The slanted ends of a pergola's roof beams need closing, 180,000 a year, with something the factory can push in by hand and that knocks or a curious tug won't remove. The tube is 25 x 50 mm with a 1 mm wall and 2 mm outer corners, cut at 45° so that its top overhangs; measured along the tube from the point where the cut crosses the centre line, the lower lip lies 25 mm in, and a 5 mm hole in the underside lies 40 mm in. That hole must go on draining the tube, outdoors in sun and rain.

A slanted end invites a plug to tip out over the short lower lip, so the length of the skirt matters most.

- **Material:** UV-stabilised polypropylene, injection moulded, flexible enough for a snap catch.
- **Skirt:** it ends square, 48 mm in. Its ribs run 21 mm past the lower lip, so the cap can't rotate out around it.
- **Grip:** two ribs above and two below are each tight in the bore by 0.04 mm at the tube's lower lip, while the rest of the skirt has clearance. The cap sits tilted by its 0.55° draft, so the upper ribs touch along their whole length.
- **Catch:** two slots free a 7 mm wide tongue underneath. Its barb rises 0.8 mm into the drain hole, less than the 1 mm wall, so nothing sticks out below.
- **Drainage:** the barb is 3 mm wide in a 5 mm hole, and water reaches the hole under the skirt, which is 0.6 mm clear of the tube's floor there. A notch under the skirt runs from the hole out through the flange's lower edge, as a second outlet.
- **Flange:** 2.5 mm thick along the tube, covering the cut edge except at that notch.

The part in CadQuery (millimetres):

```python
"""Tip cap. Plug for a slanted tip: a long skirt with ribs above and below, a flange, and a barb on a tongue underneath."""

from math import cos, radians, tan
import cadquery as cq

WALL, TUBE_R = 1, 2  # wall and corner of the frame's tubes
BEAM_W, BEAM_H, TIP = 25, 50, 45  # beam tube, and the angle of its tips
CAP_T = 2.5
CAP_END, CAP_WALL, CAP_PLAY = 48, 2.6, 0.3  # the skirt ends square, well past the tube's lower lip, so it can't tip out
CAP_RIB, CAP_RIB_PITCH, CAP_GRIP = 2.5, 14, 0.04  # ribs that are tight in the bore
TONGUE_W, TONGUE_L, TONGUE_GAP = 7, 18, 2
BARB_W = 3
BARB_L = 3
BARB_H = 0.8
DRAIN_X = 40  # the hole under each tip also drains the beam
DRAFT = 0.55  # of the mouldings
DRAIN = cq.Location((DRAIN_X, 0, -BEAM_H / 2), (1, 0, 0), 180)
CAP_LEAN = cq.Location((0, 0, 0), (0, 1, 0), -DRAFT)  # a cap lies tilted by its draft, so that its upper ribs bear on the tube from end to end


def mitre(x, angle):
    """A cut across the x axis; its angle moves the top edge toward +x."""
    return cq.Plane(cq.Location((x, 0, 0), (0, 1, 0), 90 + angle))


def rounded(width, height, radius):
    """Rectangle with round corners."""
    return cq.Sketch().rect(width, height).vertices().fillet(radius).reset()


def barb():
    """Catch of a cap that enters a tube along x: it stands through the bore, at z = 0, into a hole."""
    return (
        cq.Workplane("XZ")
        .polyline([(-BARB_L / 2, -1), (BARB_L, -1), (0.5 - BARB_L / 2, BARB_H), (-BARB_L / 2, BARB_H)])
        .close()
        .extrude(BARB_W / 2, both=True)
    )


def cap_window():
    """Notch in the cap's lip, in line with the barb's back; the tube drains through it."""
    side = BARB_W + 2 * TONGUE_L * tan(radians(DRAFT))  # at the wide end, under the lip
    x = DRAIN_X - BARB_L / 2 - 0.2 - TONGUE_L
    z = WALL + 2 * CAP_PLAY - BEAM_H / 2 - BARB_W / 2
    return cq.Workplane("YZ", origin=(x, 0, z)).rect(side, side).extrude(TONGUE_L, taper=DRAFT)


lean, length = BEAM_H * tan(radians(DRAFT)), CAP_END + BEAM_H / 2
width, height = BEAM_W - 2 * WALL - CAP_PLAY, BEAM_H - 2 * WALL + 2 * lean
start = cq.Plane(origin=(-BEAM_H / 2, 0, -lean / 2), xDir=(0, 1, 0), normal=(1, 0, 0))

skirt = (
    cq.Workplane(start)
    .placeSketch(rounded(width, height - 2 * CAP_PLAY, TUBE_R + 1))
    .extrude(length, taper=DRAFT)
)
ribs = (
    cq.Workplane(start)
    .rarray(CAP_RIB_PITCH, 1, 2, 1)
    .rect(CAP_RIB, height + 2 * CAP_GRIP)
    .extrude(length - 2, taper=DRAFT)
)
bore = (
    cq.Workplane(start)
    .placeSketch(rounded(width - 2 * CAP_WALL, height - 2 * (CAP_PLAY + CAP_WALL), 0.5))
    .extrude(length, taper=-DRAFT)
)
beyond_tip = cq.Workplane(mitre(0, DRAFT - TIP)).rect(4 * BEAM_H, 4 * BEAM_H).extrude(4 * BEAM_H)
flange = (
    cq.Workplane("XY")
    .placeSketch(
        *[
            rounded((BEAM_H - less) / cos(radians(TIP)), BEAM_W - less, TUBE_R).moved(mitre(x, DRAFT - TIP).location)
            for x, less in ((0, 0), (-CAP_T, 0.1))
        ]
    )
    .loft(ruled=True)
)
tongue_gaps = (
    cq.Workplane("ZY", origin=(CAP_END, 0, WALL - BEAM_H / 2))
    .rarray(1, TONGUE_W + TONGUE_GAP, 1, 2)
    .rect(3 * CAP_WALL, TONGUE_GAP)
    .extrude(TONGUE_L, taper=DRAFT)
)

cap = (
    skirt.union(ribs)
    .cut(bore)
    .intersect(beyond_tip)
    .union(flange)
    .cut(tongue_gaps)
    .union(barb().val().moved(CAP_LEAN.inverse * DRAIN * cq.Location((0, 0, -WALL))))
    .cut(cap_window())
)

result = cap
```
